A camera on a beginner's drone needs a front ring that shields its lens in crashes and gives it a face. Take z forward from the body's front face, on the lens axis.

The body is in two halves that close round the ring from the sides. Its front wall is 1.05 thick with a 25.7 mm opening. It leans back 0.7° from the middle to each side, so its inner face goes from z -1.05 to z -1.22 at 13.8 mm from the middle. Blocks behind it, at both sides, start at z -2.35. That gap must hold the ring without screws. The lens barrel is 7 mm across up to z 4.8, then 2.8 mm across up to z 5.6. Keep a cone of 45° to each side of the lens clear. The ring may stand up to 11 mm proud, to keep some room over the ground when the camera points down. Yearly need: 50,000.

The ring is round all over, so it is one turned shape that an injection mould can part on its flange. Black ABS matches the job: it takes knocks and reflects little into the lens.

It stands 9.8 mm proud and 25.2 mm across, so the rim meets the ground before the lens does. From the rim a funnel with five fine steps leads in to a 3 mm hole, 3.8 mm down. The lens tip ends 0.4 mm behind that. From the lens's centre the steps leave more than 60° free to each side.

The flange is 27.6 mm across and 0.85 mm thick. It lies at z -1.4 to -2.25, with 0.1 mm of play to the blocks, and can't pass the 25.7 mm opening. The wall's lean sets its front. A front at z -1.15 is 0.1 mm off the wall at the top and bottom, but at the sides the leaning wall overlaps the flange by 0.07 mm and the rounded corner at its root by 0.13 mm, so the halves don't close freely. At z -1.4 the flange clears the wall there by 0.18 mm and the corner by 0.12 mm, measured along the axis.

The outer wall is 0.95 mm thick, and the funnel's back follows its front to avoid thick spots. At the middle it lies at z 5.1, which leaves 0.9 mm of plastic round the hole. A back at z 4.8 meets the barrel's shoulder while the flange is still 0.1 mm off the blocks, so a knock reaches the barrel first. At z 5.1 the flange lands on the blocks first, with 0.2 mm left to the barrel. Part of a knock may still reach the barrel; that needs a crash test. The corner between funnel and wall is rounded to 0.6 mm.

The model, in build123d:

```python
"""Lens bezel. Along z from the camera's front face."""

from build123d import *

WIDE_ROOT = 0.6
CAMERA_WALL = 1.05
BEZEL_R, BEZEL_LONG, BEZEL_FLANGE, BEZEL_WALL = 12.6, 9.8, 13.8, 0.95
BEZEL_STEPS = [(9.5 - 0.44 * k - r, 0.6 + 0.32 * k + deep) for k in range(5) for r, deep in ((0, 0), (0.1, 0.32))]  # fine rings on the funnel
BEZEL_RINGS = [(10.6, 0), (10.5, 0.6), *BEZEL_STEPS, (5.2, 2.2), (5.1, 3), (2.7, 3), (2.6, 3.8), (1.5, 3.8)]  # radius and depth
BARREL_END = 4.8
BEZEL_BACK = [(1.5, BARREL_END + 0.3), (3.7, BARREL_END + 0.3), (6, 6.2), (7.7, 6.5), (9.9, 8.2), (BEZEL_R - BEZEL_WALL, 8.5)]  # radius and height of the funnel's back, which stays off the barrel

back = -CAMERA_WALL - 0.35  # the flange's front; the wall leans back toward the sides
funnel = [(r, BEZEL_LONG - deep) for r, deep in BEZEL_RINGS]
flange = [(BEZEL_R + 0.15 - BEZEL_WALL, back - 0.85), (BEZEL_FLANGE, back - 0.85), (BEZEL_FLANGE, back), (BEZEL_R + 0.15, back)]
with BuildPart() as bezel:
    with BuildSketch(Plane.XZ) as section:
        Polygon(*funnel, *BEZEL_BACK, *flange, (BEZEL_R, BEZEL_LONG - 0.3), (BEZEL_R - 0.3, BEZEL_LONG), align=None)
        for corner, radius in ((BEZEL_BACK[-1], WIDE_ROOT), (flange[-1], 0.3)):
            fillet(section.vertices().sort_by_distance(corner)[0], radius)
    revolve(axis=Axis.Z)

result = bezel.part
```
